On a drone's right wing this control surface closes a cut-out 923 mm long, carries the wing's contour on (15 mm thick at the hinge inboard, 59 mm from hinge to trailing edge there and 45 mm outboard) and swings 20° up and 15° down. It hangs on a plastic film 0.1 mm thick and 900 mm long in its mid-plane, which reaches 10 mm aft of the hinge line, and the wing's upright rear face stands 1 mm ahead of the hinge line. Measured from the hinge line's inner end, a 2.5 mm horn plate enters from below at 289 mm, 6 to 32 mm aft, and brings at most 0.9 N m, a 5 mm carbon tube 760 mm long lies 13 mm aft and 1.2 mm down to spread that twist, and 300 right-hand ones are needed a year.

Foam alone would twist, because the horn drives a 920 mm surface at one place only. So I mould the foam round the carbon tube, which spreads the horn's torque over most of the length, and round the hinge film in the same shot. That leaves no hinge to align or glue on this side.

The front edge is blunt in the middle and leans back at 12° above and below the film. With an upright front face the upper corner, about 7.7 mm above the hinge, would run into the wing at 20°. With the slope it still clears by about 0.8 mm.

At 920 mm the surface leaves 1.5 mm free at each end. A slot from below takes the horn's foot with 0.1 mm of glue all round, and crosses the tube so that the two can be bonded together. Two narrow slits near the tube's ends are where the mould holds it. The trailing edge is 2.5 mm thick so that the foam fills.

CAD program (build123d, mm):

```python
"""Right aileron. The hinge line's inner end lies at (-21, 565, 0); from there the line runs outboard towards -x and 1.25 degrees forward. y points aft and z up."""

import functools
import math
from bisect import bisect
from build123d import *

BOND = 0.1  # glue line
WING_LE = 364
WING_CHORD = 260
OUTER_SPAN = 1090
WING_THICKNESS, TRAILING_DROP = 0.11, 0.027
TRAILING_EDGE = 2.5  # as thin as moulded foam fills
FOIL = [(1, 1, 0, 1), (0.2, -0.6, 0.88, 0.6), (-0.2, 0.2, 0.89, 0.2)]  # upper poles: share of the chord, of its square, of the thickness, of the edge
WING_OUTER = [(0, WING_LE, WING_LE + WING_CHORD), (250, 371, 619), (490, 389, 611), (690, 412, 601), (890, 437, 592), (1030, 459, 585), (OUTER_SPAN, 488, 574)]
HINGE_Y, HINGE_SWEEP, HINGE_GAP, HINGE_BEVEL = 565, 1.25, 1, 12
AILERON_START = 21
AILERON_SPAN = 920
HINGE_STRIP = (900, 20, 0.1)
AILERON_TUBE_AT, AILERON_TUBE = (13, -1.2), (5, 4, 760)  # takes the horn's torque along the aileron
AILERON_GRIPS = (10, 750)  # slits where the mould holds the tube
AILERON_LINK_X = 294
HORN_T = 2.5
BALL_FOOT = 2.5


def between(rows, at, warp=float):
    """The row at any place, on curves that pass through the given rows and never overshoot them."""
    keys = [warp(r[0]) for r in rows]
    rates = [[(v - u) / (q - p) for u, v in zip(a[1:], b[1:])] for a, b, p, q in zip(rows, rows[1:], keys, keys[1:])]
    slopes = [rates[0], *([2 * p * q / (p + q) if p * q > 0 else 0 for p, q in zip(a, b)] for a, b in zip(rates, rates[1:])), rates[-1]]
    k = min(max(bisect(keys, warp(at)) - 1, 0), len(rows) - 2)
    h = keys[k + 1] - keys[k]
    t = (warp(at) - keys[k]) / h
    return [(1 + 2 * t) * (1 - t) ** 2 * a + t * (1 - t) ** 2 * h * p + t * t * (3 - 2 * t) * b + t * t * (t - 1) * h * q
            for a, b, p, q in zip(rows[k][1:], rows[k + 1][1:], slopes[k], slopes[k + 1])]


def steps(start, end, count):
    return [start + (end - start) * k / count for k in range(count + 1)]


def block(x0, x1, y0, y1, z0, z1):
    return Solid.make_box(x1 - x0, y1 - y0, z1 - z0, Plane((x0, y0, z0)))


def rod(d, start, end):
    way = Vector(end) - Vector(start)
    return Solid.make_cylinder(d / 2, way.length, Plane(start, z_dir=way))


def across(outline, x0=-100, x1=100):
    """A side view, as (y, z) corners, carried across the aircraft."""
    return Solid.extrude(Face(Wire.make_polygon([(x0, y, z) for y, z in outline])), (x1 - x0, 0, 0))


def spot(place, x=0, y=0, z=0):
    return (place * Pos(x, y, z)).position


def foil(lead, trail, thickness, hinge=None, belly=0, droop=0, blunt=TRAILING_EDGE):
    """The poles (y, z) of a section, from the trailing edge over the top and round the nose. With a hinge station it is cambered, and its mean line passes z = 0 there."""
    chord, poles = trail - lead, []
    for share, square, full, edge in FOIL + [(s, q, -h, -e) for s, q, h, e in FOIL[::-1]]:
        mean = TRAILING_DROP * (share * (hinge - lead) - square * chord) / (trail - hinge) * chord if hinge else 0
        poles.append((lead + share * chord, mean - droop * square - 2 * belly * (share - square) + full * thickness + edge * blunt / 2))
    return poles


def foil_section(spot, *row):
    """A closed section; spot turns its (y, z) into a point in space."""
    poles = [spot(y, z) for y, z in foil(*row)]
    return Wire([Edge.make_bezier(*poles), Edge.make_line(poles[-1], poles[0])])


def hinge_y(x):
    return HINGE_Y - (x - AILERON_START) * math.tan(math.radians(HINGE_SWEEP))


def outer_row(x):
    lead, trail = between(WING_OUTER, x)
    return lead, trail, (trail - lead) * WING_THICKNESS, hinge_y(x)


@functools.cache
def outer_wing_form():
    stations = [OUTER_SPAN * math.sin(math.radians(a)) for a in steps(0, 80, 20)]
    return Solid.make_loft([foil_section(lambda y, z: Vector(x, y, z), *outer_row(x)) for x in (s * OUTER_SPAN / stations[-1] for s in stations)])


def pointing(origin, z_dir, x_dir=None):
    return Plane(origin, x_dir=x_dir, z_dir=z_dir).location


def bore(place, d, z0, z1):
    return rod(d, spot(place, z=z0), spot(place, z=z1))


HINGE = Pos(AILERON_START, HINGE_Y, 0) * Rot(0, 0, -HINGE_SWEEP)
HORN_X = AILERON_LINK_X - BALL_FOOT - HORN_T
HORN_FOOT = ((6, -1.5), (32, -4))


def hinge_strip_room():
    start = (AILERON_SPAN - HINGE_STRIP[0]) / 2
    return block(start, start + HINGE_STRIP[0], -HINGE_STRIP[1] / 2, HINGE_STRIP[1] / 2, -HINGE_STRIP[2], 0).moved(HINGE)


AILERON_TUBE_PLACE = HINGE * pointing((0, *AILERON_TUBE_AT), (1, 0, 0), (0, 1, 0))


def aileron_tube_room():
    return bore(AILERON_TUBE_PLACE, AILERON_TUBE[0], 0, AILERON_TUBE[2])


@functools.cache
def make_left_aileron():
    back = HINGE_GAP + 25 * math.tan(math.radians(HINGE_BEVEL))
    with BuildPart() as aileron:
        add(outer_wing_form())
        add(across([(HINGE_GAP, 0.6), (back, 25), (120, 25), (120, -25), (back, -25), (HINGE_GAP, -0.9)], 0, AILERON_SPAN).moved(HINGE), mode=Mode.INTERSECT)
        add([hinge_strip_room(), aileron_tube_room(), *(block(-2, 2, -20, 20, x - 1, x + 1).moved(AILERON_TUBE_PLACE) for x in AILERON_GRIPS)], mode=Mode.SUBTRACT)
        (y0, z0), (y1, z1) = HORN_FOOT
        add(across([(y0 - BOND, z0), (y1 + BOND, z1), (y1 + BOND, -20), (y0 - BOND, -20)], HORN_X - BOND, HORN_X + HORN_T + BOND).moved(HINGE), mode=Mode.SUBTRACT)
    return aileron.part


result = mirror(make_left_aileron(), Plane.YZ)
```
